- Job: push a microscope's 6 kg viewing head sideways under the lips of its round dovetail seat and hold it down there.
- Radii are from the seat's axis, heights from the dovetail's floor.
- The screw lies radially at height 3, in an M4 thread that runs through the seat ring from radius 31 to 41.
- Open: nothing may stand inside radius 31, or the head cannot drop in.
- Clamped: it meets the head's flank near radius 25. The flank leans 20° inward as it rises, between heights 0.5 and 6.
- If it is turned in with no head fitted, it must stop by radius 24, clear of the optics.
- Outside the ring it lies in a groove 10 wide, whose floor is 2.5 below the screw's axis. A hex key reaches it from radius 80.
- Used by hand whenever heads are changed; wiped with alcohol.
- 600 a year.

A standard M4 cap head is 7 mm across and would not fit a groove whose floor is 2.5 mm from the axis. So this screw is turned from 303 bar with a slim head of 4.8 mm and a 2.5 mm hex socket. Stainless needs no coating that could wear off.

The step from thread to head is also the stop. It lies 17 mm from the tip. With the tip at radius 31, 7 mm remain before the step meets the ring, so the tip cannot pass radius 24. The head is met after about 6 mm.

The tip is a 45° cone with a 1 mm flat. It touches the flank 0.5 mm below the screw's axis, near mid-height. A plain 4 mm end would touch only 0.5 mm above the flank's lower edge. Because the flank leans 20°, the push also presses the head down, with tan 20° = 0.36 of its force.

The model, in CadQuery:

```python
"""Head clamp screw, drawn along z with its tip at z = 0. It pushes on the leaning flank of the head's dovetail and so draws it down; with no head fitted, its shoulder stops on the ring and keeps it out of the optics"""

import math

import cadquery as cq

PITCH = {2: 0.4, 2.5: 0.45, 3: 0.5, 4: 0.7, 5: 0.8, 6: 1, 8: 1.25}
HEAD_RING_D = 82
DOVETAIL_D = 52
DROP_IN_D = DOVETAIL_D + 1
DROP_IN_Y = -4.5
CLAMP_TIP_Y = DROP_IN_Y - DROP_IN_D / 2
HEAD_RING_FIT = 0.03
CLAMP_TURNS = 10
CLAMP_L, CLAMP_HEAD_D, CLAMP_KEY, CLAMP_SOCKET = 25, 4.8, 2.5, 2.5
CLAMP_SHOULDER = HEAD_RING_D / 2 - HEAD_RING_FIT + CLAMP_TIP_Y + CLAMP_TURNS * PITCH[4]


def threaded_end(d, pitch, tip, shoulder):
    """The profile of an outside thread, from its chamfered tip to the relief at its shoulder."""
    way, root = (1 if shoulder > tip else -1), d / 2 - 0.7 * pitch
    relief = shoulder - way * 2 * pitch
    return [(root, tip), (d / 2, tip + way * 0.7 * pitch), (d / 2, relief), (root, relief), (root, shoulder)]


r, neck = CLAMP_HEAD_D / 2, threaded_end(4, PITCH[4], 0, CLAMP_SHOULDER)[2:]
part = (
    cq.Workplane("XZ")
    .polyline([(0, 0), (0.5, 0), (2, 1.5), *neck, (r, CLAMP_SHOULDER), (r, CLAMP_L - 0.3), (r - 0.3, CLAMP_L), (0, CLAMP_L)])
    .close()
    .revolve(360, (0, 0), (0, 1))
)

top = cq.Workplane("XY", origin=(0, 0, CLAMP_L))
part = part.cut(top.circle(CLAMP_KEY / 2).extrude(-(CLAMP_SOCKET + 0.8)))
part = part.cut(top.polygon(6, CLAMP_KEY / math.cos(math.pi / 6)).extrude(-CLAMP_SOCKET))

result = part
```
